- Runs along the front edge of a truck's walkway deck, above the radiator grille. It stops boots and tools from sliding off and hides the joint between deck and grille.
- Datum: deck's top surface, truck's centre line; x to the truck's left.
- Deck edge: 10 thick, from x = -1750 to 1750.
- Grille's top bar: behind the band, from 20 to 120 below the datum. The grille's end posts, 100 wide, stand behind the band's two ends and reach up to the deck's underside. The deck lifts off without the grille.
- A stair landing, 10 thick and level with the deck, meets the edge from x = -1700 to -870. People step across there.
- Toe guard wanted: at least 150 high elsewhere.
- 40 a year.

One strip can do both jobs if it hangs below the deck edge as well as standing above it. It is cut from 5 mm S355, 3500 long and 290 high: 170 above the deck as a toe guard, and 120 below, down to the grille bar's lower edge. That covers the 10 mm gap between deck and bar.

At the landing an upstand would trip people. From x = -1710 to -860 the strip is therefore cut down to the deck's underside, leaving 110 of height. The landing plate passes over it and meets the deck. A plainer cut, from the band's end to -850, would leave 70 of the edge without the guard that the brief wants: 20 on one side of the landing and 50 on the other. So the upstand runs on to -860 and stands again from -1750 to -1710. The 10 still open on each side lets the landing plate in. It is too narrow for a boot, though a thin tool could slip through. Sharp top corners would stand at shin height beside the step, so they are rounded to 20. That leaves 150 of height at the upstand's ends, as much as the brief asks.

The band is welded to the deck only, so it lifts away with the deck. The stair must come off first, because its landing plate lies over the band. Along the cut-down stretch the band touches the deck only at a corner. There the weld goes underneath, behind the band, as a 4 mm fillet: on top it would hold the landing plate off, and the grille bar is 10 below. It starts at x = -1640, 10 clear of the grille's end post, which leaves no room for a weld under the deck. The short upstand beyond the landing is welded to the deck's top instead. It is a flat blank with no bends or holes.

The model, in build123d:

```python
"""Grille band, drawn flat: x to the truck's left, y up from the floor (the deck's top is at 4450), z forward from the deck's edge."""

from math import acos, sin, tan
from build123d import *

DECK_T = 10
GRILLE_X = 1750
GRILLE_Z = (1730, 4330)
STAIR_X = (-870, 1750)
DECK_Z = 4450


def eased(corners, closed):
    """Lines and arcs through corners (point, radius), inside a BuildLine."""
    count, runs = len(corners), []
    for k, (p, r) in enumerate(corners):
        if not r or not closed and k in (0, count - 1):
            runs.append((p, None, p))
            continue
        back, on = (corners[k - 1][0] - p).normalized(), (corners[(k + 1) % count][0] - p).normalized()
        half = acos(back.dot(on)) / 2
        runs.append((p + back * (r / tan(half)), p + (back + on).normalized() * (r / sin(half) - r), p + on * (r / tan(half))))
    for k, (start, middle, end) in enumerate(runs):
        if middle is not None:
            ThreePointArc(start, middle, end)
        if (closed or k < count - 1) and (runs[(k + 1) % count][0] - end).length > 1e-4:
            Line(end, runs[(k + 1) % count][0])


def outline(*corners):
    """A closed sketch through corners (u, v) or (u, v, radius)."""
    if sum(a[0] * b[1] - a[1] * b[0] for a, b in zip(corners, corners[1:] + corners[:1])) < 0:
        corners = corners[::-1]
    with BuildSketch() as sketch:
        with BuildLine():
            eased([(Vector(*c[:2]), c[2] if len(c) > 2 else 0) for c in corners], True)
        make_face()
    return sketch.sketch


def oblong(u0, u1, v0, v1, r=0):
    return outline((u0, v0, r), (u1, v0, r), (u1, v1, r), (u0, v1, r))


LANDING_X = (-1700, STAIR_X[0])
DECK_SOFFIT = DECK_Z - DECK_T
KICK_T = 5
GUARD_Z, GUARD_R, LANDING_GAP = DECK_Z + 170, 20, 10  # the upstand's top, its corners' radius, and its distance from the landing
t = KICK_T
# Cut down under the landing plate, with an upstand on both sides of it
sketch = outline(
    (-GRILLE_X, GRILLE_Z[1]), (GRILLE_X, GRILLE_Z[1]), (GRILLE_X, GUARD_Z, GUARD_R),
    (LANDING_X[1] + LANDING_GAP, GUARD_Z, GUARD_R), (LANDING_X[1] + LANDING_GAP, DECK_SOFFIT),
    (LANDING_X[0] - LANDING_GAP, DECK_SOFFIT), (LANDING_X[0] - LANDING_GAP, GUARD_Z, GUARD_R), (-GRILLE_X, GUARD_Z, GUARD_R))
holes = ()
windows = ()
within = None

with BuildPart() as part:
    with BuildSketch():
        add(sketch)
        if within:
            add(within, mode=Mode.INTERSECT)
        for u, v, d in holes:
            with Locations((u, v)):
                Circle(d / 2, mode=Mode.SUBTRACT)
        if windows:
            add(list(windows), mode=Mode.SUBTRACT)
    extrude(amount=t)

result = part.part
```
